This part holds a rotary position sensor in line with the shaft it reads. Two posts with M4 threads stand 45 mm either side of the shaft's axis, both of the same height. The sensor's body is 22.2 mm across and is fixed by a 3/8 inch threaded bush, 9.525 mm in diameter and 8 mm long, with a nut 2.4 mm thick. A flexible coupling takes up small errors of alignment, so the only load is the sensor's slight turning friction. It lives in a closed, unheated box where damp can condense. The yearly number is 150.

Two posts and a central bush call for a flat bar across the gap. Mild steel sheet of 1.9 mm is stiff enough for a sensor this small. With the nut it uses 4.3 mm of the 8 mm bush, so the thread is fully engaged.

The bar is 30 mm wide, which backs the whole 22.2 mm body, and 106 mm long, 8 mm past the centre of each post hole. The centre hole is 9.8 mm and the outer ones 4.5 mm. Their play lets the fitter centre the sensor before tightening, and the coupling takes what is left.

Laser cutting gives the outline and all three holes in one step, so their spacing needs no jig. The corners are rounded to 5 mm. The bar is tumbled to take off sharp edges and zinc-plated against condensation.

The part in build123d (millimetres):

```python
"""Pot bridge."""

import math
from build123d import *

SHEET = 1.9
POT_POSTS = 45
POT_BUSH = 9.525


def at(x, y, z, way="+Z", spin=0):
    """A place whose Z points the given way. Its Y is up if that way is level, before the spin about Z."""
    z_dir, x_dir = {"+Z": ((0, 0, 1), (1, 0, 0)), "-Z": ((0, 0, -1), (1, 0, 0)), "+X": ((1, 0, 0), (0, 1, 0)), "-X": ((-1, 0, 0), (0, -1, 0)),
                    "+Y": ((0, 1, 0), (-1, 0, 0)), "-Y": ((0, -1, 0), (1, 0, 0))}[way]
    return Plane((x, y, z), x_dir, z_dir).location * Rot(0, 0, spin)


def polar(radius, angle):
    return radius * math.cos(math.radians(angle)), radius * math.sin(math.radians(angle))


def circle_of(radius, count, first=0):
    return [polar(radius, first + 360 * k / count) for k in range(count)]


def bores(places, d, depth):
    """What a drill takes out: holes that enter at each place, against its Z."""
    return [place * Solid.make_cylinder(d / 2, depth, Plane.XY.offset(-depth)) for place in places]


def cut(*tools):
    add([t for tool in tools for t in (tool if isinstance(tool, list) else [tool])], mode=Mode.SUBTRACT)


def drilled(places, d, depth):
    cut(bores(places, d, depth))


def rounded(points, plane=Plane.XY):
    """A polygon of (x, y, corner radius)."""
    with BuildSketch(plane) as outline:
        with BuildLine():
            Polyline(*[p[:2] for p in points], close=True)
        make_face()
        for x, y, r in points:
            if r:
                fillet(outline.vertices().sort_by_distance((x, y, 0))[0], r)
    return outline.sketch


def panel(x, y, radius, plane=Plane.XY):
    return rounded([(x[0], y[0], radius), (x[1], y[0], radius), (x[1], y[1], radius), (x[0], y[1], radius)], plane)


def centred(width, height, radius):
    return panel((-width / 2, width / 2), (-height / 2, height / 2), radius)


with BuildPart() as bridge:
    extrude(centred(30, 2 * POT_POSTS + 16, 5), SHEET)
    drilled([at(0, 0, SHEET)], POT_BUSH + 0.3, SHEET)
    drilled([at(*p, SHEET) for p in circle_of(POT_POSTS, 2, 90)], 4.5, SHEET)

result = bridge.part
```
